On top of a motor, a cap closes the front half of the cable outlet and covers the power connector. Distances in mm, forward from the outlet's seam and up from the shaft's axis.

- Rear cover: a tower 24 wide and 43.1 high ends at the seam, with screw pilots at (±9.1, 40.2). In front of it lies a ledge 24.2 wide and 5 long, at 28.3, open for the wires over its middle 20.4.
- Rear bell: from 5 to 18.5, its top rising at 1° from 28.3. A connector notch 14 wide, centred 3.4 off the middle, runs its whole length. The stator follows at 28.6, with grooves 2.4 wide and 0.4 deep along it at ±10.5.
- Two 6 cables, 6.8 apart, rise in the seam. Their grommet is moulded onto both. Its neck, 9 wide, lies from 31.5 to 33 between lips 12 wide and 1.1 thick, and must hold a pull.
- Two 2.9 x 13 tapping screws, heads 5.5 across, driven from the front; 8 of each must enter the tower.
- Dusty air; a straight-opening mould; 20,000 a year.

The cap has to bridge the whole notch, so it is 19.5 mm long and laps the stator by 1 mm. Its lower edge follows the ledge and then the bell's 1° slope, which keeps the dust gap narrow. The stator groove on the notch's side runs under the lap and opens into the notch; a flat lap would leave dust a hole there 1.1 mm wide and 0.4 mm deep. So a tongue under the cap's front wall reaches 0.3 mm down into that opening. It slides along the groove as the cap goes on from the front, and the gaps left round it are at most 0.15 mm wide.

It is moulded in glass-filled nylon, hollow from the seam with 1.8 mm walls, so the core pulls out straight. On the notch's side the foot of the wall is stepped back 0.25 mm inside, which lets the same core form the back of the tongue. The seam cuts the one slot round both cables in half, and the cables are simply laid in. A 1.5 mm rib has a seat 8.5 mm wide for the 9 mm neck; tightening the screws squeezes the grommet. Its lower lip reaches 1.75 mm past the seat on each side, so a pull on the cables ends at the rib.

The screws set the outside shape. At the seam a plate 5 mm thick rises to the tower's full height and leaves 8 mm of each screw for the tower. In front of it only a ridge 12 mm wide stays that high. The shoulders beside it drop to 8.5 mm above the frame, so the heads and a driver pass with 0.35 mm to spare.

The model, in CadQuery:

```python
"""Outlet cap. Z runs forward from the seam, and Y up from the shaft's axis."""

import math
import cadquery as cq

FRAME = 57.15
HALF = FRAME / 2
FRONT_L = 12
STATOR_L = 62
REAR_L = 13.5
STATOR_END = FRONT_L + STATOR_L
REAR_END = STATOR_END + REAR_L
STOCK = 0.4
CAST_DRAFT = 1
WALL = 1.8
EDGE_R = 0.7
SHELL_DRAFT = 0.6
TOWER_W, TOWER_H, CAP_PLATE_T = 24, 14.5, 5
TOWER_TOP = HALF + TOWER_H
SEAM = REAR_END + CAP_PLATE_T
CAP_LAP, CAP_STEP_H, CAP_RIDGE_W, CAP_R = 1, 8.5, 12, 1.2
CAP_L = SEAM - STATOR_END + CAP_LAP
CAP_SCREWS = [(x, TOWER_TOP - 2.9) for x in (-9.1, 9.1)]
CAP_HOLE_D = 3.1
CABLE_D = 6
CABLE_PITCH = 6.8
GRIP_Y, GRIP_T = 31.5, 1.5  # the rib that grips the grommet
GROMMET_WALL = 1.5
GROMMET_SQUEEZE = 0.25
GROOVE_PITCH, GROOVE_W, NOTCH_W = 21, 2.4, 14  # the stator's grooves, and the rear bell's notch
CAP_TONGUE_H, CAP_TONGUE_PLAY = 0.3, 0.15
CAP_TONGUE_SIDE = (CABLE_PITCH + NOTCH_W) / 2 - CAP_TONGUE_PLAY  # just inside the notch


def lean(length, angle):
    return length * math.tan(math.radians(angle))


def drafted(sketch, start, end, angle):
    """The sketch, full size at the height start, drawn out to the height end with draft."""
    return cq.Workplane("XY", origin=(0, 0, start)).placeSketch(sketch).extrude(end - start, taper=angle)


def panel(width, low, high, radius, middle=0):
    """A rounded rectangle that lies between two heights."""
    return (
        cq.Sketch()
        .push([(middle, (low + high) / 2)])
        .rect(width, high - low)
        .reset()
        .vertices()
        .fillet(radius)
    )


CAP_SEAT_Y = HALF - lean(REAR_L + STOCK, CAST_DRAFT)  # the top of the rear bell, at its rear edge


def cable_way(width, low, high):
    """An upright slot round both cables, centred on the seam."""
    return cq.Workplane("XZ", origin=(0, high, 0)).slot2D(CABLE_PITCH + width, width).extrude(high - low)


def cable_seats():
    """What the tower and the cap leave free for the cables and the grommet."""
    return cable_way(CABLE_D + 0.2, GRIP_Y, TOWER_TOP + 1).union(
        cable_way(CABLE_D + 2 * (GROMMET_WALL - GROMMET_SQUEEZE), GRIP_Y - 1, GRIP_Y + GRIP_T + 1)
    )


def outlet_room(shoulder, ridge):
    """The hollow above the grommet's rib: full width up to the shoulders, and narrower between them."""
    wide = panel(TOWER_W - 2 * WALL, GRIP_Y + GRIP_T, shoulder, 0.6)
    narrow = panel(ridge, GRIP_Y + GRIP_T, TOWER_TOP - WALL, 0.6)
    return drafted(wide, 0, CAP_L - WALL, SHELL_DRAFT).union(drafted(narrow, 0, CAP_L - WALL, SHELL_DRAFT))


def under_cap(width):
    """What the cap sits on: the floor of the cover's rebate, then the slope of the rear bell up to the stator."""
    low, reach = HALF - 3, CAP_L + 1
    return (
        cq.Workplane("YZ")
        .polyline([
            (low, 0),
            (CAP_SEAT_Y + lean(CAP_PLATE_T, SHELL_DRAFT), 0),
            (CAP_SEAT_Y, CAP_PLATE_T),
            (CAP_SEAT_Y + lean(reach - CAP_PLATE_T, CAST_DRAFT), reach),
            (low, reach),
        ])
        .close()
        .extrude(width / 2, both=True)
    )


def cap_blank():
    step, side, ridge, low = HALF + CAP_STEP_H, TOWER_W / 2, CAP_RIDGE_W / 2, HALF - 2
    steps = (
        cq.Sketch()
        .polygon([(side, low), (side, step), (ridge, step), (ridge, TOWER_TOP), (-ridge, TOWER_TOP),
                  (-ridge, step), (-side, step), (-side, low), (side, low)])
        .vertices("not <Y")
        .fillet(CAP_R)
    )
    plate = (
        cq.Sketch()
        .polygon([(side, low), (side, TOWER_TOP), (-side, TOWER_TOP), (-side, low), (side, low)])
        .vertices("not <Y")
        .fillet(CAP_R)
    )
    return (
        drafted(steps, 0, CAP_L, SHELL_DRAFT)
        .faces(">Z")
        .edges("not <Y")
        .fillet(EDGE_R)
        .union(drafted(plate, 0, CAP_PLATE_T, SHELL_DRAFT))
        .cut(under_cap(FRAME))
    )


def groove_tongue():
    """It fills the stator's groove where that opens into the notch."""
    groove = (GROOVE_PITCH - GROOVE_W) / 2 + CAP_TONGUE_PLAY
    return cq.Sketch().polygon([
        (groove - CAP_TONGUE_H, HALF + CAP_TONGUE_H),
        (groove + CAP_TONGUE_H, HALF - CAP_TONGUE_H),
        (CAP_TONGUE_SIDE, HALF - CAP_TONGUE_H),
        (CAP_TONGUE_SIDE, HALF + CAP_TONGUE_H),
        (groove - CAP_TONGUE_H, HALF + CAP_TONGUE_H),
    ])


cap = (
    cap_blank()
    .cut(drafted(panel(TOWER_W - 2 * WALL, HALF - 2, GRIP_Y, 0.6), 0, CAP_L - WALL, SHELL_DRAFT))
    .cut(outlet_room(HALF + CAP_STEP_H - WALL, CAP_RIDGE_W - 2 * WALL))
)
# The foot of the wall steps back, so the core can reach the whole back of the tongue
step_back = CAP_TONGUE_SIDE + lean(CAP_L, SHELL_DRAFT) - (TOWER_W / 2 - WALL)
cap = (
    cap
    .cut(drafted(panel(TOWER_W - 2 * WALL, HALF - 2, HALF + 0.4, 0.3, step_back), 0, CAP_L - WALL, SHELL_DRAFT))
    .union(drafted(groove_tongue(), CAP_L - WALL, CAP_L, SHELL_DRAFT))
    .cut(cable_seats())
)
for x, y in CAP_SCREWS:
    cap = cap.cut(cq.Workplane(obj=cq.Solid.makeCone(CAP_HOLE_D / 2 + 0.05, CAP_HOLE_D / 2, CAP_PLATE_T, cq.Vector(x, y, 0))))

result = cap
```
